- Carries a survey boat's battery and electronics. Datum: aft edge, underside, centreline (mm).
- Rests on four M5 bosses: x 217 and 332, y ±24.
- Control box: M4 at x 8 and 178, y ±28. Battery stop: M4 at x 174, y ±12.
- Battery: 2.5 kg, x 197 to 407, 92 wide, with 4 mm pads at its sides and fore end. It needs support there when the boat is tilted.
- Under the battery: a 6 mm pad, open round the M5 screw heads. Two 25 mm straps round tray and battery, at x 247 and 357, hold it down; the tall sides must fit between them.
- Five power units round x 459, y -55 to 60, M3 ears 44 to 66 apart; at least 40 above datum, clear of bilge water.
- On each flank: a plug socket 18 thick, M3 at x 277, z 16 and 66; a fuse holder, M3 at x 300 and 338, z 64.
- Must enter fully fitted through a 306 x 142 opening, tilted.
- Damp air; 100 a year.

One folded sheet can be floor, side stops, front stop and shelf, so nothing has to be welded or aligned. I use 1.9 mm 5052, which bends without cracking at a 2 mm inside radius. Laser cutting places all the holes in the flat.

The channel is 100 mm wide inside: the battery and two 4 mm pads. Outside it is 103.8 mm, and with an 18 mm socket on each flank 139.8 mm, so it passes the 142 mm opening.

The sides are 16 mm high for stiffness. Beside the battery they rise to 72 mm over a length of 82 mm, where they hold the pack and carry sockets and fuse holders.

At x 411 the floor turns up as the battery's front stop, then forward as a ledge 50 mm above the datum. The ledge is 136 mm wide, so the five power units stand side by side. Clinch nuts give the thin sheet its threads.

The part in build123d (millimetres):

```python
"""Tray. A channel whose two tall sides hold the battery between them; its floor steps up in front of the battery to a ledge."""

from build123d import *

M5_CLEAR = 5.5
M4_CLINCH = 5.4
M3_CLINCH = 4.2
TRAY_X, TRAY_Z, TRAY_W, TRAY_T, TRAY_R, TRAY_LIP, TRAY_SIDE = 443, 74, 100, 1.9, 2, 16, 72
BATTERY_X = 745
BATTERY_L = 210
BATTERY_W = 92
SIDE_PAD_T = (TRAY_W - BATTERY_W) / 2
TRAY_SCREWS = [(BATTERY_X + x, y) for x in (-85, 30) for y in (-24, 24)]
SIDE_L = 82
AFT_STOP_X, STEP_X = (BATTERY_X + way * (BATTERY_L / 2 + SIDE_PAD_T) for way in (-1, 1))
ANGLE_SCREWS = [(-19, -12), (-19, 12)]
STEP_W, STEP_H, LIP_END, LEDGE_FROM, LEDGE_END, LEDGE_W = 94, 50, STEP_X - 8, STEP_X + 10, STEP_X + 90, 136
POWER_X = 902
POWER = {"Board fuse": (60, 34, 16, 14, 44, 26), "Main fuse": (37, 56, 24, 22, 66, 30), "Contactor": (6, 34, 32, 36, 48, 18),
         "Current sensor": (-26, 38, 24, 16, 48, 24), "Minus bar": (-55, 38, 18, 14, 48, 24)}
HOLDER_X = BATTERY_X + 17
HOLDER_Z = TRAY_Z + 64
HOLDER_EARS = 38
OUTLET_X = BATTERY_X - 25
OUTLET_Z = TRAY_Z + 41
OUTLET_EARS = 50
BOX_X = 536
BOX_EARS = [(x, y) for x in (-85, 85) for y in (-28, 28)]


def outline(points, plane=Plane.XZ):
    """A closed sketch through points (u, v); a third number rounds that corner."""
    with BuildSketch(plane) as sketch:
        corners = [p[:2] for p in points]
        Polygon(*corners, align=None)
        for u, v, radius in (p for p in points if len(p) > 2):
            fillet(sketch.vertices().sort_by_distance((u, v, 0))[0], radius)
    return sketch.sketch


POWER_EARS = [(POWER_X + way * ears / 2, y) for y, _, _, _, ears, _ in POWER.values() for way in (-1, 1)]
SIDE_EARS = [ear for way in (-1, 1) for ear in ((HOLDER_X + way * HOLDER_EARS / 2, HOLDER_Z), (OUTLET_X, OUTLET_Z + way * OUTLET_EARS / 2))]
BOX_MOUNTS = [(BOX_X + x, y) for x, y in BOX_EARS]
M4_NUTS = BOX_MOUNTS + [(AFT_STOP_X + x, y) for x, y in ANGLE_SCREWS]
TRAY_HOLES = [(M5_CLEAR, TRAY_SCREWS), (M4_CLINCH, M4_NUTS)]

inner, outer, bend = TRAY_W / 2, TRAY_W / 2 + TRAY_T, TRAY_R + TRAY_T
aft, fore = (BATTERY_X - TRAY_X + side * SIDE_L / 2 for side in (-1, 1))
lips, step, ledge, end = (x - TRAY_X for x in (LIP_END, STEP_X, LEDGE_FROM, LEDGE_END))
with BuildPart() as tray:
    extrude(outline([(-outer, TRAY_SIDE), (-outer, 0, bend), (outer, 0, bend), (outer, TRAY_SIDE), (inner, TRAY_SIDE),
                     (inner, TRAY_T, TRAY_R), (-inner, TRAY_T, TRAY_R), (-inner, TRAY_SIDE)], Plane.YZ), lips, dir=(1, 0, 0))
    extrude(outline([(0, 0), (lips, 0), (lips, TRAY_LIP, 3), (fore, TRAY_LIP, 3), (fore, TRAY_SIDE, 5), (aft, TRAY_SIDE, 5), (aft, TRAY_LIP, 3), (0, TRAY_LIP, 3)]),
            TRAY_W, both=True, mode=Mode.INTERSECT)
    extrude(outline([(lips, 0), (step + TRAY_T, 0, bend), (step + TRAY_T, STEP_H - TRAY_T, TRAY_R), (ledge + 10, STEP_H - TRAY_T), (ledge + 10, STEP_H),
                     (step, STEP_H, bend), (step, TRAY_T, TRAY_R), (lips, TRAY_T)]), STEP_W / 2, both=True)
    with BuildSketch(Plane.XY.offset(STEP_H)), Locations(((ledge + end) / 2, 0)):
        RectangleRounded(end - ledge, LEDGE_W, 5)
    extrude(amount=-TRAY_T)
    for d, places in [*TRAY_HOLES, (M3_CLINCH, POWER_EARS)]:
        with Locations(*[(x - TRAY_X, y) for x, y in places]):
            Hole(d / 2)
    with Locations(*[Location((x - TRAY_X, 0, z - TRAY_Z), (90, 0, 0)) for x, z in SIDE_EARS]):
        Hole(M3_CLINCH / 2)

result = tray.part
```
